- Closes the front of a crawler's frame, centres a ball screw and takes its outward thrust.
- Positions count from the screw's axis and the plate's inner face, outward positive.
- Three 5.94 mm rods, 24.6 mm off axis, 120° apart, pass through and receive the thrust.
- A friction ring, 25 mm outside, 17 mm bore and 2 mm thick, is bonded on; its rubbing face stands 1.5 mm inside the inner face.
- A bearing 8 × 16 × 4 mm on the screw lies from -1 to +3 mm. It must take no thrust.
- The 8 mm screw end reaches +4.3 mm.
- Thrust: 700 N in use, 2 kN on a ring weld. Ring torque: up to 2.2 N m in use.
- Dry pipes, 25 a year.

A flat 5 mm aluminium plate does all this. It is laser-cut, then its seats and rod holes are finished in one set-up, so that the screw runs true to the rods.

The outline is a triangle with 5.5 mm corners centred on the rods, which leaves 2.5 mm of metal round each hole. The friction ring sits in a recess 25.1 mm across and 0.5 mm deep, which centres it for bonding.

The bearing's pocket is 3.5 mm deep, so its floor stays 0.5 mm off the bearing and the thrust goes through the ring alone. An 8.5 mm hole clears the screw.

Circlips on the rods back the plate. The rod holes are square-edged on the outer face, where the circlips carry the thrust, and chamfered on the inner one.

The model, in build123d:

```python
"""End plate."""

from math import cos, radians, sin
from build123d import *

BEARING_D = 16
BEARING_SEAT = 3.5  # depth of the bearing pockets; H7, as only the turning inner rings are pressed
RELIEF_D, RELIEF = 13.5, 0.3  # frees the inner ring at the pocket's floor
SHAFT_PASS = 8.5
LEAD_IN = 0.3
PLANES = (0, 120, 240)
ROD_R = 24.6
ROD_HOLE = 6
PLATE_T = 5
CORNER_R = 5.5
ROD_SPOTS = [(ROD_R * sin(radians(a)), -ROD_R * cos(radians(a))) for a in PLANES]
BRAKE_D = 25
BRAKE_SEAT_D, BRAKE_SEAT = BRAKE_D + 0.1, 0.5  # in the end plate
UP = (Align.CENTER, Align.CENTER, Align.MIN)
DOWN = (Align.CENTER, Align.CENTER, Align.MAX)


def drill(d, spots, z0, z1):
    with Locations(*[(x, y, z0) for x, y in spots]):
        Cylinder(d / 2, z1 - z0, align=UP, mode=Mode.SUBTRACT)


def countersink(d, spots, z, way):
    """Lead-in of holes that open at z toward way (1 or -1)."""
    with Locations(*[Location((x, y, z), (0 if way > 0 else 180, 0, 0)) for x, y in spots]):
        Cone(d / 2 - LEAD_IN, d / 2 + LEAD_IN, 2 * LEAD_IN, align=DOWN, mode=Mode.SUBTRACT)


def bearing_pocket(spot, z, way, deep=BEARING_SEAT):
    """Seat for an 8 x 16 bearing that opens at z toward way."""
    drill(BEARING_D, [spot], *sorted((z, z - way * deep)))
    drill(RELIEF_D, [spot], *sorted((z, z - way * (deep + RELIEF))))
    countersink(BEARING_D, [spot], z, way)


def end_plate_outline():
    with BuildSketch() as outline:
        RegularPolygon(ROD_R + 2 * CORNER_R, 3, rotation=-90)
        fillet(outline.vertices(), CORNER_R)
    return outline.sketch


def end_plate(outline):
    """z = 0 is the inner face."""
    with BuildPart() as plate:
        extrude(outline, PLATE_T)
        drill(ROD_HOLE, ROD_SPOTS, 0, PLATE_T)
        countersink(ROD_HOLE, ROD_SPOTS, 0, -1)
        drill(SHAFT_PASS, [(0, 0)], 0, PLATE_T)
        bearing_pocket((0, 0), 0, -1)
    return plate.part


with BuildPart() as plate:
    add(end_plate(end_plate_outline()))
    drill(BRAKE_SEAT_D, [(0, 0)], 0, BRAKE_SEAT)
    countersink(BEARING_D, [(0, 0)], BRAKE_SEAT, -1)

result = plate.part
```
